The filler of a lantern's kerosene tank is closed by hand, and this piece, 100,000 a year, screws into the neck and carries the seal. Measured down the axis from the top of the finished cap, the neck has a round right-hand thread of 2.3 mm pitch from 3.6 to 12.8 mm, 22.9 mm across its roots and 21.5 mm across its crests, and narrows at 13.3 mm; its lip, 26.6 mm across, lies at 1.9 mm and must squeeze a 1.5 mm nitrile gasket, 26.6 mm outside and 22 mm inside, by 0.3 mm. A ribbed grip cover, 29.3 mm inside with its underside at 0.35 mm, goes over the top and has to turn with the piece.

A turned plug would be solid metal for a job that needs only a skin, so this is a cup drawn from 0.35 mm galvanised steel with the thread rolled into its wall. The thread is round, 0.7 mm deep, and runs three turns. It is 22.5 mm across the crests, which leaves 0.2 mm all round in the neck. The closed end lies at 12.5 mm, 0.8 mm short of where the neck narrows.

The flange's underside is at 0.7 mm. The gasket would reach to 2.2 mm, and the lip at 1.9 mm squeezes it by the 0.3 mm asked. The gasket's 22 mm bore stretches over the 22.5 mm plug, so it stays on when the cap is off.

Outside the gasket the flange turns down as a skirt, then out to 29.3 mm. That edge fills the cover, whose rim can be rolled under it.

The part in CadQuery (millimetres):

```python
"""Filler plug."""

from math import cos, radians, sin
import cadquery as cq


def polar(radius, angle):
    return radius * cos(radians(angle)), radius * sin(radians(angle))


T = 0.35
PITCH = 2.3
THREAD_DEPTH = 0.7
THREAD_TOP = -3.6
CAP_R = 15
PLUG_L = 12.5
PLUG_R = 11.25
PLUG_TURNS = 3
SKIRT_R = 13.7
SKIRT_H = 2.7
PLUG_CORE = PLUG_R - THREAD_DEPTH
THREAD_END = THREAD_TOP - PLUG_TURNS * PITCH
END_FILLET = 1.6


def thread(top_radius):
    """The solid thread, lofted through circles that wander round the axis."""
    steps = 6 * PLUG_TURNS
    rings = []
    for k in range(steps + 1):
        run_in, run_out = min(k / 3, 1), min((steps - k) / 3, 1)
        radius = top_radius - THREAD_DEPTH / 2 * (1 + run_in - run_out)
        x, y = polar(THREAD_DEPTH / 2 * run_in * run_out, -60 * k)
        center = cq.Vector(x, y, THREAD_TOP - PITCH * k / 6)
        rings.append(cq.Wire.makeCircle(radius, center, cq.Vector(0, 0, 1)))
    return cq.Workplane(obj=cq.Solid.makeLoft(rings))


# Skirt, top and neck
skirt = (
    cq.Workplane("XZ")
    .moveTo(CAP_R - T, -SKIRT_H)
    .lineTo(SKIRT_R + 2 * T, -SKIRT_H)
    .tangentArcPoint((-2 * T, 2 * T))
    .lineTo(SKIRT_R, -3 * T)
    .tangentArcPoint((-T, T))
    .lineTo(PLUG_R + T, -2 * T)
    .tangentArcPoint((-T, -T))
    .lineTo(PLUG_R, THREAD_TOP)
    .lineTo(PLUG_R - T, THREAD_TOP)
    .lineTo(PLUG_R - T, -3 * T)
    .tangentArcPoint((2 * T, 2 * T))
    .lineTo(SKIRT_R - T, -T)
    .tangentArcPoint((2 * T, -2 * T))
    .lineTo(SKIRT_R + T, -SKIRT_H + 2 * T)
    .tangentArcPoint((T, -T))
    .lineTo(CAP_R - T, -SKIRT_H + T)
    .close()
    .revolve(360, (0, 0, 0), (0, 1, 0))
)

# Closed end below the thread
end = (
    cq.Workplane("XZ")
    .moveTo(0, -PLUG_L)
    .lineTo(PLUG_CORE - END_FILLET, -PLUG_L)
    .tangentArcPoint((END_FILLET, END_FILLET))
    .lineTo(PLUG_CORE, THREAD_END)
    .lineTo(PLUG_CORE - T, THREAD_END)
    .lineTo(PLUG_CORE - T, -PLUG_L + END_FILLET)
    .tangentArcPoint((T - END_FILLET, T - END_FILLET))
    .lineTo(0, -PLUG_L + T)
    .close()
    .revolve(360, (0, 0, 0), (0, 1, 0))
)

result = thread(PLUG_R).cut(thread(PLUG_R - T)).union(skirt).union(end)
```
